Design the rotating housing of a drone motor: it holds the magnets, carries the propeller and keeps rain off the winding. z = 0 is the top rim of the fixed pod below, 60 mm across.

Magnet ring: 57.4 mm outside, from z 2.2 to 7.2. The coils reach up to z 8.4. The shaft is 4.02 mm, with a 5.5 mm collar, 0.9 mm thick, that pulls down on this part from above. Disc springs of 4.2 mm bore press up on it at z 7.2 with 30 N, and let it sink 0.3 mm under a push. The propeller seats at z 13.6, with two M3 screws 12 mm apart.

It turns at 3,400 rpm in hover and 4,800 at most, with 22 N of thrust and 0.45 N m. The winding gives off 22 W in hover on a 30 °C day. Air can come up inside 28 mm diameter, round the hub. Yearly need: 1,200.

Rain and heat pull against each other: holes in the top would cool the winding but wet it. I close the top and make it a fan. Ten vanes, 1.2 mm wide and 0.9 mm deep, stand under a 0.8 mm skin. They draw air up round the hub and drive it down between the coils and out at the seam. I expect about 0.35 l/s, which a bench test must confirm.

The bell is turned from 6061-T6, so that magnet seat and shaft bore run true; the vanes are milled. It is 60 mm across, flush with the pod. The magnets are bonded in a 57.46 mm seat against a 0.7 mm shoulder, inside a wall of 1.27 mm.

The lower edge is at z 0.8, so a push still leaves a 0.5 mm seam. The vanes clear the coils by 0.5 mm, and by 0.2 mm under a push.

An 18 mm boss carries the propeller and its two M3 threads, with a recess for the collar so that the hub sits flat.

The part in CadQuery (millimetres):

```python
"""Bell. Closed against rain; the vanes under its top are a radial fan. Here z = 0 lies 11.4 mm below the pod's top rim.

In hover they should draw about 0.35 l/s up through the pod, round the hub, and drive it down between the coils and out at the seam.
That would take nearly half of the motor's 22 W: on a 30 C day the pod's top should stay near 62 C, the winding near 72 C."""

import cadquery as cq

M3 = 3
CORNER_R = 2
POD_D = 60
STATOR_H = 4
STATOR_Z = 14.1
RING_D = 57.4
RING_H = 5
RING_Z = STATOR_Z + (STATOR_H - RING_H) / 2
BELL_NOSE = RING_Z + RING_H
BEARING_BORE = 4
BEARING_INNER = 5.6
BELL_Z, BELL_TOP, BELL_T, BELL_BOSS, BELL_PAD, PROP_Z = 12.2, 22, 0.8, 18, 20.3, 25
VANES, VANE_W = 10, 1.2
SHAFT_COLLAR = 5.5
COLLAR_H = 1
PROP_SCREWS = 12

BELL_SEAT = (RING_D + 0.06) / 2
BELL_CUP = BELL_SEAT - 0.7
BELL_INSIDE = [(POD_D / 2 - 0.8, BELL_Z), (BELL_SEAT, BELL_Z + 0.5), (BELL_SEAT, BELL_NOSE), (BELL_CUP, BELL_NOSE), (BELL_CUP, BELL_PAD),
               (BEARING_INNER / 2, BELL_PAD), (BEARING_INNER / 2, BELL_NOSE)]

r = POD_D / 2
bell = (
    cq.Workplane("XZ")
    .polyline([*BELL_INSIDE, (BEARING_BORE / 2, BELL_NOSE), (BEARING_BORE / 2, PROP_Z - COLLAR_H), (SHAFT_COLLAR / 2 + 0.25, PROP_Z - COLLAR_H),
               (SHAFT_COLLAR / 2 + 0.25, PROP_Z), (BELL_BOSS / 2, PROP_Z), (BELL_BOSS / 2, BELL_TOP), (r - 0.5, BELL_TOP),
               (r, BELL_TOP - 0.5), (r, BELL_Z)])
    .close()
    .revolve(360, (0, 0, 0), (0, 1, 0))
)

passages = (
    cq.Sketch()
    .circle(BELL_CUP - 0.2)
    .circle(BELL_BOSS / 2, mode="s")
    .parray(r / 2, 0, 360, VANES)
    .rect(r, VANE_W, mode="s")
    .reset()
    .vertices()
    .fillet(CORNER_R)
)
bell = bell.cut(
    cq.Workplane("XY", origin=(0, 0, BELL_PAD))
    .placeSketch(passages)
    .extrude(BELL_TOP - BELL_T - BELL_PAD)
)

result = (
    bell.copyWorkplane(cq.Workplane("XY", origin=(0, 0, PROP_Z)))
    .pushPoints([(-PROP_SCREWS / 2, 0), (PROP_SCREWS / 2, 0)])
    .hole(M3)
)
```
